Leads from a servo motor's rear winding head must get past a turning brake without touching it. Design the piece that keeps them apart.

Datum: the head's end face and the shaft axis; angles anticlockwise from the right, seen from the rear. The head is a ring, 40.4 mm inside and 55.4 outside. Three 1.5 mm phase leads lie on its face. Two 1.2 mm sensor leads come up outside a paper sleeve round the head, 56 mm across, that stands 2 mm beyond the face. The rotor, 36 mm across, passes through head and guard at assembly. The brake's hub is 28 mm across, and 35 mm from 6 mm back; its armature, 45 mm across, turns from 9.3 mm back, and its body is 46 mm across from 12.5 mm back, with lugs out to radius 29.5 at 100°, 165°, 220° and 340°, from 26.5 to 30.5 mm back. The housing's bore is 62 mm, narrowing to 60 from 28 to 30.5 mm back. There the rear shield's floor begins, 4.5 mm thick. It slides over the leads' ways, with a window centred on each socket: 6.4 x 12.2 mm for the phases and 6.4 x 9.2 for the sensor.

Two sockets end the leads, their rims seated 36.5 mm back, centred at radius 26.5: 3.8 x 9.6 mm at 130° (phases) and 3.8 x 6.6 at 70° (sensor). They reach 8 mm forward of their rims and are glued in.

600 V, 130 °C, baked in resin with the winding. A jig holds the piece square to the stator and at its angle until the resin has cured. 5,000 a year.

The piece insulates 600 V at 130 °C and goes through the resin bake, so it is moulded in PPS-GF40. At 5,000 a year one tool pays for both ducts.

A short collar enters the head's bore by 3 mm and centres the guard. A 1.2 mm plate, 61 mm across, stands 6 mm behind the head. The phase leads cross to their places in the room between, and the sensor leads enter their duct from outside the sleeve.

From the plate rise two stiff ducts with 0.85 mm walls at the mouth, one for the phases and one for the sensor, so the two circuits stay apart. They clear the 46 mm brake by 0.4 mm, the 60 mm bore by 0.3 and the shield's windows by 0.25. Gaps that small rest on the jig, as the round collar doesn't set the ducts' angle. Each ends under its socket's rim and holds the socket with 0.15 mm of play a side for glue, which the draft narrows to 0.08 at the socket's forward end. The ducts have 0.5° of draft inside and out, so that core pins and cavity let go.

CAD program (FreeCAD, mm):

```python
"""Lead guard. Sits on the rear winding head. The leads lie ahead of its plate, and pass the brake in its two ducts."""

import math

import FreeCAD as App
import Part
from FreeCAD import Vector

SHIELD_L = 19
FRONT_L = 32
STACK_L = 82
REAR_L = 51
FRONT_AT = SHIELD_L
STACK_AT = FRONT_AT + FRONT_L
REAR_AT = STACK_AT + STACK_L
PEDESTAL_AT = REAR_AT + REAR_L
REGISTER_L = 2.5
FLOOR_T = 4.5
DUCT_R = 26.5
DUCT_WALL = 0.85
DUCT_DRAFT = 0.5
WAY_PITCH, SOCKET_T, SOCKET_EDGE_R, SOCKET_PLAY = 3, 3.8, 1.3, 0.15
PHASE_WAY = (130, 3, 1.5)
SENSOR_WAY = (70, 2, 1.5)
DUCTS = [PHASE_WAY, SENSOR_WAY]
SOCKET_AT = PEDESTAL_AT + FLOOR_T + 1.5
HEAD_BORE = 40.4
HEAD_L = 18
IRON_AT, IRON_L = STACK_AT - REGISTER_L, STACK_L + 2 * REGISTER_L
GUARD_AT, GUARD_D, GUARD_WALL, GUARD_PILOT_L, LEAD_ROOM = IRON_AT + IRON_L + HEAD_L, 61, 1.2, 3, 6


def lean(length, angle):
    return length * math.tan(math.radians(angle))


def half_section(points, rounds=None):
    """The section through (radius, z) points, to revolve; rounds gives the radius at a point's index."""
    rounds = rounds or {}
    corners = [Vector(x, 0, z) for x, z in points]
    starts, ends, arcs = [], [], {}
    for index, corner in enumerate(corners):
        if index not in rounds:
            starts.append(corner)
            ends.append(corner)
            continue
        radius = rounds[index]
        back = (corners[index - 1] - corner).normalize()
        ahead = (corners[(index + 1) % len(corners)] - corner).normalize()
        half = back.getAngle(ahead) / 2
        setback = radius / math.tan(half)
        middle = corner + (back + ahead).normalize() * (radius / math.sin(half) - radius)
        starts.append(corner + back * setback)
        ends.append(corner + ahead * setback)
        arcs[index] = Part.Arc(starts[-1], middle, ends[-1]).toShape()
    edges = []
    for index in range(len(corners)):
        if index in arcs:
            edges.append(arcs[index])
        edges.append(Part.makeLine(ends[index], starts[(index + 1) % len(corners)]))
    return Part.Face(Part.Wire(edges))


def edges_at(part, z):
    return [e for e in part.Edges if all(abs(p.z - z) < 1e-4 for p in e.discretize(3))]


DUCT_GROWTH = SOCKET_PLAY + DUCT_WALL


def socket_size(poles, growth=0):
    """Thickness, width and corner radius of a lead socket, grown all round."""
    return SOCKET_T + 2 * growth, WAY_PITCH * poles + 0.6 + 2 * growth, SOCKET_EDGE_R + growth


def socket_outline(poles, growth, z):
    thickness, width, radius = socket_size(poles, growth)
    x, y = thickness / 2 - radius, width / 2 - radius
    centres = [(x, y), (-x, y), (-x, -y), (x, -y)]
    arcs = [Part.makeCircle(radius, Vector(cx, cy, z), Vector(0, 0, 1), 90 * i, 90 * (i + 1))
            for i, (cx, cy) in enumerate(centres)]
    edges = []
    for i, arc in enumerate(arcs):
        following = arcs[(i + 1) % 4]
        edges += [arc, Part.makeLine(arc.valueAt(arc.LastParameter), following.valueAt(following.FirstParameter))]
    return Part.Wire(edges)


def drafted(poles, growth, start, end, angle):
    """A prism that has the socket's outline at the height start, and narrows toward end."""
    end_growth = growth - lean(abs(end - start), angle)
    return Part.makeLoft([socket_outline(poles, growth, start), socket_outline(poles, end_growth, end)], True, True)


def at_duct(shape, angle):
    return shape.translated(Vector(DUCT_R, 0, 0)).rotated(Vector(0, 0, 0), Vector(0, 0, 1), angle)


GUARD_PILOT_R, DUCT_END = HEAD_BORE / 2 - 0.1, SOCKET_AT - GUARD_AT

r, wall, top = GUARD_PILOT_R, GUARD_WALL, LEAD_ROOM + GUARD_WALL
points = [(r - wall, wall), (r - wall - 0.1, -GUARD_PILOT_L), (r - 0.2, -GUARD_PILOT_L), (r, 0), (r + 2, 0), (r + 2.1, LEAD_ROOM),
          (GUARD_D / 2, LEAD_ROOM), (GUARD_D / 2, top), (r + 0.9, top), (r + 0.8, wall)]
section = half_section(points, {0: 0.8, 5: 0.5, 8: 1.2, 9: 0.4})
guard = section.revolve(Vector(0, 0, 0), Vector(0, 0, 1), 360)
for angle, poles, _ in DUCTS:
    duct = drafted(poles, DUCT_GROWTH + lean(DUCT_END - top, DUCT_DRAFT), top, DUCT_END, DUCT_DRAFT)
    guard = guard.fuse(at_duct(duct, angle)).removeSplitter()
guard = guard.makeFillet(0.4, [e for e in edges_at(guard, top) if len(e.Vertexes) == 2])
guard = guard.makeChamfer(0.35, edges_at(guard, DUCT_END))
for angle, poles, _ in DUCTS:
    socket = drafted(poles, SOCKET_PLAY, DUCT_END, LEAD_ROOM - 1, DUCT_DRAFT)
    guard = guard.cut(at_duct(socket, angle))

result = guard
Part.show(result)
```
